This middle piece of a servo motor's housing holds the stator and joins front flange to rear bracket. Distances run rearward from the front joint face; x is across, y up.

- Stator: 122.2 mm diameter, from 7 to 42 mm; 4.05 mm keyway at −x, floor at radius 58.8. It must stay tight at 100 °C under 14.3 N m. A 116 mm board on its rear passes through first.
- Front flange: spigot 122.09 mm, 4.5 long, sealed by an O-ring of 1.5 mm cord lying in this part.
- Rear joint at 48.5 mm: bracket recess 123.5 mm, 4.8 deep; an O-ring in a step at its mouth, 127.6 mm across, seals on this part's face.
- Both ends: M5 bolts at (−59, 35), (−35, −59), (59, −35), (35, 59), reaching in up to 14 mm; 6 mm dowel at (35.5, −59).
- Outline: flush with the 130 mm square neighbours. M8 heads, 13 mm across, pass the corners on a 145 mm circle.
- Sheds about 60 W. 20,000 a year.

An extruded 6063-T6 profile gives the grooves and corner reliefs without milling, and conducts heat well.

Groove floors and reliefs stop at about 65 mm radius, leaving 4 mm round the 122 mm bore. The lobes between them hold M5 threads 15.5 mm deep, outside the seal.

The stack is 0.2 mm oversize. Heating the frame to 200 °C opens it by about 0.5 mm, so the stack drops in against a shoulder at 42 mm. A plain 0.4 mm fillet at the shoulder's root would catch the stack's sharp edge and hold it about 0.1 mm off, so a relief 1 mm wide and 0.5 mm deep is turned into the bore there; it leaves 3.5 mm of wall. At 100 °C, 0.09 mm of grip remains. A 4 mm cross hole takes a key pin; at peak torque it carries 234 N.

Behind the shoulder the 119 mm bore lets the board pass with 1.5 mm all round. The front mouth has a step 1.15 mm deep for the O-ring. I expect the stack to spread the front mouth by 0.13 mm and the rear spigot by 0.08 mm. With the spigot turned to 123.38 mm, both joints then have 0.04 mm of play.

The part in CadQuery (millimetres):

```python
"""Frame. z runs forward from the motor's mounting face: the front joint face lies at z = -18, the rear one at z = -66.5."""

import math
import cadquery as cq

FRAME_FRONT = -18
FRAME_REAR = -66.5
BRACKET_REAR = -93.5
SIDE = 130
FLAT = 85  # between the corner reliefs
RELIEF_R, EDGE_R = 12, 1.2
GROOVE_FLOOR_D = 130  # the floors of all grooves lie on this circle
TOP_GROOVE = 3
TOP_GROOVE_FIRST = 9.5
TOP_GROOVE_PITCH = 6
TOP_GROOVES = 4  # to each side of the middle
SIDE_GROOVE = 8
SIDE_GROOVE_AT = 26
BOLT_AT = (-59, 35)  # four, set like a pinwheel
BOLT_THREAD = 15.5
DOWEL_AT = (35.5, -59)  # in one of the four lobes that have no bolt
DOWEL_D, DOWEL_LONG, DOWEL_OUT = 6, 12, 4
LABEL_AT = -44
LEAD_IN = 0.5
ROOT_R = 0.4
GLAND_DEEP, GLAND_WIDE = 1.15, 2.05
PITCH = {2.5: 0.45, 3: 0.5, 4: 0.7, 5: 0.8}
TAP_DRILL_POINT = 140
STATOR_D = 122
REAR_SWELL = 0.08
FRAME_PLAY = 0.04  # at both spigot joints, once the stack is in
SHEET, SHEETS = 0.5, 70
STACK = SHEET * SHEETS
STACK_FRONT = -25
STACK_REAR = STACK_FRONT - STACK
KEY_D = 4
KEY_LONG = 6
KEYWAY_FLOOR = 58.8
KEY_ANGLE = 180
SHOULDER_BORE = 119  # behind the stack
STACK_RELIEF_WIDE, STACK_RELIEF_DEEP = 1, 0.5  # in the bore at the shoulder, so that the stack's sharp edge clears the root
SPIGOT_LONG = 4.5
REAR_SPIGOT_D = 123.5  # the bracket's recess; the frame's spigot is turned smaller by the swell and the play


def polar(radius, angle):
    return radius * math.cos(math.radians(angle)), radius * math.sin(math.radians(angle))


def pinwheel(x, y):
    return [(x, y), (-y, x), (-x, -y), (y, -x)]


def square(side):
    return pinwheel(side / 2, side / 2)


BOLTS = pinwheel(*BOLT_AT)
KEY_PLANE = cq.Plane(origin=(*polar(KEYWAY_FLOOR, KEY_ANGLE), LABEL_AT), xDir=(0, 0, 1), normal=(*polar(1, KEY_ANGLE), 0))


def spigot(d, face, end, outside, inside):
    """A turned face with a spigot on it, from the spigot's end outward."""
    back = math.copysign(LEAD_IN, face - end)
    return [(inside, end), (d / 2 - LEAD_IN, end), (d / 2, end + back), (d / 2, face, ROOT_R), (outside, face)]


def gland(d, mouth, floor, inside):
    """A bore with a floor, from its mouth inward, with a step at its mouth for an O-ring round the spigot that goes in."""
    step = mouth + math.copysign(GLAND_DEEP, floor - mouth)
    r, ahead = d / 2, math.copysign(0.3, floor - mouth)
    return [(r + GLAND_WIDE, mouth), (r + GLAND_WIDE, step, ROOT_R), (r + 0.3, step), (r, step + ahead), (r, floor, ROOT_R), (inside, floor)]


FRAME_STATOR_BORE = [*gland(STATOR_D, FRAME_FRONT, STACK_REAR, SHOULDER_BORE / 2)[:-2],
                     (STATOR_D / 2, STACK_REAR + STACK_RELIEF_WIDE), (STATOR_D / 2 + STACK_RELIEF_DEEP, STACK_REAR + STACK_RELIEF_WIDE),
                     (STATOR_D / 2 + STACK_RELIEF_DEEP, STACK_REAR, ROOT_R), (SHOULDER_BORE / 2, STACK_REAR)]
FRAME_SPIGOT = spigot(REAR_SPIGOT_D - REAR_SWELL - FRAME_PLAY, FRAME_REAR, FRAME_REAR - SPIGOT_LONG, 79, SHOULDER_BORE / 2)
FRAME_END = FRAME_REAR - SPIGOT_LONG
FRAME_LONG = FRAME_FRONT - FRAME_END


def turned(*points):
    """Half a section through the axis, revolved."""
    outline = [p[:2] for p in points]
    half = cq.Sketch().polygon([*outline, outline[0]])
    for r, z, radius in (p for p in points if len(p) == 3):
        half = half.vertices(cq.selectors.NearestToPointSelector((r, z, 0))).fillet(radius).reset()
    return cq.Workplane("XZ").placeSketch(half).revolve(360, (0, 0, 0), (0, 1, 0))


def beyond(outline, z):
    """What the lathe takes away between an outline and the level z."""
    return turned(*outline, (outline[-1][0], z), (outline[0][0], z))


def level(z):
    return cq.Workplane("XY", origin=(0, 0, z))


def tap_drill(size, depth):
    """Diameter and full depth of the hole under a thread."""
    return size - PITCH[size], depth + 1.6 * PITCH[size]


def tapped_hole(size, depth):
    d, deep = tap_drill(size, depth)
    point = d / 2 / math.tan(math.radians(TAP_DRILL_POINT / 2))
    return turned((0, 0), (size / 2, 0), (size / 2, -depth), (d / 2, -depth), (d / 2, -deep), (0, -deep - point))


def farther(edge):
    """The larger of an upright edge's distances from the two middle planes."""
    return max(abs(edge.Center().x), abs(edge.Center().y))


def nearer(edge):
    """The smaller of an upright edge's distances from the two middle planes."""
    return min(abs(edge.Center().x), abs(edge.Center().y))


def body():
    """A square with four reliefs for the mounting screws."""
    reliefs = level(FRAME_END).pushPoints(square(SIDE)).rect(SIDE - FLAT, SIDE - FLAT).extrude(FRAME_LONG)
    return (
        level(FRAME_END)
        .rect(SIDE, SIDE)
        .extrude(FRAME_LONG)
        .cut(reliefs)
        .edges("|Z")
        .filter(lambda e: farther(e) < SIDE / 2 - 0.1)
        .fillet(RELIEF_R)
        .edges("|Z")
        .filter(lambda e: farther(e) > SIDE / 2 - 0.1)
        .fillet(EDGE_R)
    )


def grooved_body():
    top_grooves = [(side * (TOP_GROOVE_FIRST + k * TOP_GROOVE_PITCH), 0) for side in (-1, 1) for k in range(TOP_GROOVES)]
    grooves = (
        level(FRAME_END)
        .pushPoints(top_grooves)
        .rect(TOP_GROOVE, SIDE + 2)
        .extrude(FRAME_LONG)
        .union(
            level(FRAME_END)
            .pushPoints([(0, -SIDE_GROOVE_AT), (0, SIDE_GROOVE_AT)])
            .rect(SIDE + 2, SIDE_GROOVE)
            .extrude(FRAME_LONG)
        )
        .cut(level(FRAME_END).circle(GROOVE_FLOOR_D / 2).extrude(FRAME_LONG))
    )
    return (
        body()
        .cut(grooves)
        .edges("|Z")
        .filter(lambda e: TOP_GROOVE_FIRST + TOP_GROOVE < nearer(e) < SIDE_GROOVE_AT + SIDE_GROOVE)
        .fillet(0.4)
    )


frame = (
    grooved_body()
    .cut(turned((0, FRAME_FRONT), *FRAME_STATOR_BORE, (SHOULDER_BORE / 2, BRACKET_REAR), (0, BRACKET_REAR)))
    .cut(beyond(FRAME_SPIGOT, BRACKET_REAR))
    .cut(cq.Workplane(KEY_PLANE).circle(KEY_D / 2).extrude(KEY_LONG + 1))
)
for z, turn, inward in ((FRAME_FRONT, 0, -1), (FRAME_REAR, 180, 1)):
    bolt_hole = tapped_hole(5, BOLT_THREAD).rotate((0, 0, 0), (1, 0, 0), turn)
    for x, y in BOLTS:
        frame = frame.cut(bolt_hole.translate((x, y, z)))
    dowel_hole = level(z).center(*DOWEL_AT).circle(DOWEL_D / 2).extrude(inward * (DOWEL_LONG - DOWEL_OUT + 1.5))
    frame = frame.cut(dowel_hole)

result = frame
```
